This is one side plate of a crawler chain link. Take x along the link from its middle, y toward the ground shoe, and z outward from the track's middle.

- Joints at x = ±67.5. A bushing, 34.94 across and with its end at z = 48, is pressed in at one end; a 22.26 mm pin, reaching z = 70, at the other. The next plate's bushing end must fit inside this one's pin end, with a 2 mm seal washer between them.
- A drive wheel, 32 wide, runs in the middle.
- Rollers run on the plate at y = −36. Their treads end at z = 64, and flanges outside overlap the plate by 12 mm.
- The shoe lies at y = 39. Its M12 bolts are at x = −23, z = 40 and x = 23, z = 52, with square nuts of 19 × 14.

Worst pull is 27 kN per plate; a roller may press with 25 kN. Grit everywhere. 11,280 a year.

Over 11,000 a year of a cranked shape call for drop forging. I use 23MnB4, a boron steel that can be quenched and tempered right through, so it stays hard as the rail wears.

The bushing's end lies from z = 27 to 44.5 and the pin's end from 45.5 to 62, so each plate nests in the next with 1 mm of play. A boss out to 68 gives the pin more grip. It is flat on the rail's side, 19 mm below the running surface, which leaves 7 mm for wear above a 12 mm flange.

A 36 mm counterbore, to z = 50, takes the bushing's end and the seal washer. The eyes are bored to 34.85 and 22.2 mm for press fits.

Two windows let the nuts in. Their seats are broached 22 mm wide, so a 19 mm square nut can't turn. Beside a window about 560 mm² remains: 27,000 / 560 = 48 MPa, before bending. Walls have 5° of draft; rail and shoe face are machined.

CAD program (build123d, mm):

```python
"""Right link."""

import functools
import math
from build123d import *

PITCH = 135
RAIL_Y, PAD_Y = 36, 39
LINK_IN, LINK_MID, LINK_OUT, BOSS_OUT = 27, 44.5, 62, 68
EYE_R, BOSS_D, LINK_PLAY = 30, 45, 1
BOSS_FLAT = 17  # on the rail's side of the pin boss: rail and tread may wear 7 before a roller's flange meets it
STEP_X, CRANK_R, RELIEF_R, EYE_LEAD = 30, 5, 4, 0.8  # the crank, its forged and its milled fillet, and the bores' lead-in
DRAFT, FORGE_STOCK = 5, 2.5
PIN_BORE = 22.2
BUSHING_BORE = 34.85
COUNTERBORE_D, COUNTERBORE_Z = 36, 50
BOLT_X, NARROW_SPAN, WIDE_SPAN, SHOE_HOLE = 23, 80, 104, 12.5
SHOE_BOLTS = [(-BOLT_X, NARROW_SPAN / 2), (BOLT_X, WIDE_SPAN / 2)]
NUT_SEAT_Y = 27
WINDOW_W, WINDOW_H, WINDOW_R, WINDOW_Y, SEAT_W, SEAT_H = 25, 38, 8, 6, 22, 15


def outline(points, plane=Plane.XY):
    """A closed outline. A third number rounds that corner, or chamfers it if it is negative."""
    with BuildSketch(plane) as sketch:
        Polygon(*[p[:2] for p in points], align=None)
        for u, v, size in (p for p in points if len(p) == 3):
            corner = sketch.vertices().sort_by_distance((u, v, 0))[0]
            fillet(corner, size) if size > 0 else chamfer(corner, -size)
    return sketch.sketch


def polar(radius, degrees):
    return radius * math.cos(math.radians(degrees)), radius * math.sin(math.radians(degrees))


UP = (Align.CENTER, Align.CENTER, Align.MIN)


def link_slab(way):
    """One of a link's two offset halves at the parting: way 1 holds the pin's eye, way -1 the bushing's."""
    eye, rail, pad = PITCH / 2, -RAIL_Y - FORGE_STOCK, PAD_Y + FORGE_STOCK
    with BuildSketch(Plane.XY.offset(LINK_MID)) as sketch:
        with BuildLine():
            Polyline((eye, EYE_R), (eye - 16, EYE_R), (eye - 26, pad), (-STEP_X, pad), (-STEP_X, rail), (eye + 8, rail), (eye + 18, -30), Vector(eye, 0) + polar(EYE_R, -25))
            CenterArc((eye, 0), EYE_R, -25, 115)
        make_face()
        if way < 0:
            mirror(about=Plane.YZ, mode=Mode.REPLACE)
    return sketch.sketch


@functools.cache
def link_forging():
    with BuildPart() as link:
        extrude(link_slab(1), LINK_OUT - LINK_MID, dir=(0, 0, 1), taper=DRAFT)
        extrude(link_slab(-1), LINK_MID - LINK_IN, dir=(0, 0, -1), taper=DRAFT)
        fillet([e for e in link.edges().filter_by(Axis.Y) if abs(abs(e.center().X) - STEP_X) + abs(e.center().Z - LINK_MID) < 0.01], CRANK_R)
        with BuildSketch(Plane.XY.offset(LINK_OUT)):
            with Locations((PITCH / 2, 0)):
                Circle(BOSS_D / 2)
            split(bisect_by=Plane.XZ.offset(BOSS_FLAT), keep=Keep.BOTTOM)
        extrude(amount=BOSS_OUT - LINK_OUT, taper=DRAFT)
        fillet(link.faces().filter_by(Plane.XY).filter_by_position(Axis.Z, LINK_OUT - 0.01, LINK_OUT + 0.01)[0].inner_wires()[0].edges(), 2)
        for level, way in ((LINK_OUT, -1), (LINK_IN, 1)):
            grow = (LINK_OUT - LINK_MID) * math.tan(math.radians(DRAFT))
            with BuildSketch(Plane.XY.offset(level)) as mouths:
                with Locations(*[(x, WINDOW_Y) for x, _ in SHOE_BOLTS]):
                    RectangleRounded(WINDOW_W + 2 * grow, WINDOW_H + 2 * grow, WINDOW_R + grow)
            extrude(amount=LINK_OUT - LINK_MID, dir=(0, 0, way), taper=DRAFT, mode=Mode.SUBTRACT)
    return link.part


@functools.cache
def make_right_link():
    with BuildPart() as link:
        add(link_forging())
        split(bisect_by=Plane.XZ.offset(RAIL_Y), keep=Keep.BOTTOM)
        split(bisect_by=Plane.XZ.offset(-PAD_Y), keep=Keep.TOP)
        relief = LINK_MID + LINK_PLAY  # room for the next link's narrow end
        extrude(outline([(STEP_X, 0), (PITCH, 0), (PITCH, relief), (STEP_X, relief, RELIEF_R)], Plane.XZ), PITCH, both=True, mode=Mode.SUBTRACT)
        with BuildSketch():
            with Locations((-PITCH / 2, 0)):
                Circle(BUSHING_BORE / 2)
            with Locations((PITCH / 2, 0)):
                Circle(PIN_BORE / 2)
            with Locations(*[(x, NUT_SEAT_Y - SEAT_H / 2) for x, _ in SHOE_BOLTS]):
                Rectangle(SEAT_W, SEAT_H)
        extrude(amount=BOSS_OUT, mode=Mode.SUBTRACT)
        with Locations((PITCH / 2, 0, 0)):
            Cylinder(COUNTERBORE_D / 2, COUNTERBORE_Z, align=UP, mode=Mode.SUBTRACT)
        for x, z, bore in ((-PITCH / 2, LINK_IN, BUSHING_BORE), (PITCH / 2, COUNTERBORE_Z, PIN_BORE)):
            with Locations((x, 0, z)):
                Cone(bore / 2 + EYE_LEAD, bore / 2 - EYE_LEAD, 2 * EYE_LEAD, align=UP, mode=Mode.SUBTRACT)
        with BuildSketch(Plane.XZ.offset(-PAD_Y)):
            with Locations(*SHOE_BOLTS):
                Circle(SHOE_HOLE / 2)
        extrude(amount=PAD_Y - NUT_SEAT_Y + 1, mode=Mode.SUBTRACT)
    return link.part


result = make_right_link()
```
